At the wrist of a lifting arm a vertical spindle hangs in two taper roller bearings, with the gripper below. Your part closes the stack at the top and sets the bearings' preload.

The spindle has an M30 x 1.5 thread that ends 16 mm above the face to be clamped. That face is a ring, 30 mm inside and 44 outside, on a hub that is keyed to the spindle. Half a millimetre below it lies a brake disc, held to the hub by four countersunk M5 screws on a 58 mm circle. Their heads reach out to 69 mm diameter, and they must never work loose into the brake. The brake's jaws come within 46 mm of the axis.

All of the 80 kg load hangs on this part, plus the preload. The setting must be fine and must stay put through years of rental. 120 a year.

Strength is easy here: 785 N and the preload spread over ten turns of an M30 thread. What shapes the nut is the four disc screws. An ordinary M30 bearing nut would leave them uncovered. At 72 mm diameter this one reaches over their heads with a 0.5 mm gap, so a loose screw cannot back out, and 10 mm stay free to the brake's jaws.

It is 16 mm high and uses all of the spindle's thread. The 1.5 mm pitch allows a fine setting of the preload. Two 6 mm holes on a 52 mm circle take a pin spanner from above, since the jaws leave little room round the rim. An M6 thread runs in from the side for a set screw that locks the nut on the spindle. A brass plug, 4.5 mm in diameter and 4 mm long, goes in ahead of an M6 x 16 screw: bare steel would bruise the spindle's thread, and the nut would no longer turn freely when the preload is set again.

C45 is turned, drilled and tapped, then zinc-plated.

The part in CadQuery (millimetres):

```python
"""Wrist nut."""

import math
import cadquery as cq

NUT_PITCH = 1.5
WRIST_END = 30
WRIST_NUT_D = 72
WRIST_NUT_H = 16
DRILL_POINT = 118
EDGE = 1

# the bore's lead-in starts from the core diameter of the thread
nut = (
    cq.Workplane("XY")
    .circle(WRIST_NUT_D / 2)
    .circle(WRIST_END / 2)
    .extrude(WRIST_NUT_H)
    .edges(cq.selectors.RadiusNthSelector(-1))
    .chamfer(EDGE)
    .edges(cq.selectors.RadiusNthSelector(0))
    .chamfer(EDGE - NUT_PITCH / 2)
)

# for a pin spanner
pin_d, pin_depth = 6, 7
pin_floor = WRIST_NUT_H - pin_depth
pin_tip = pin_floor - pin_d / 2 / math.tan(math.radians(DRILL_POINT / 2))
pin_hole = (
    cq.Workplane("XZ")
    .polyline([(0, WRIST_NUT_H), (pin_d / 2, WRIST_NUT_H), (pin_d / 2, pin_floor), (0, pin_tip)])
    .close()
    .revolve(360, (0, 0), (0, 1))
)
for x in (52 / 2, -52 / 2):
    nut = nut.cut(pin_hole.translate((x, 0, 0)))

# M6 set screw, from the rim into the bore
set_screw = (
    cq.Workplane("XZ", origin=(0, WRIST_NUT_D / 2, WRIST_NUT_H / 2))
    .circle(6 / 2)
    .extrude((WRIST_NUT_D - WRIST_END) / 2 + 1)
)

result = nut.cut(set_screw)
```
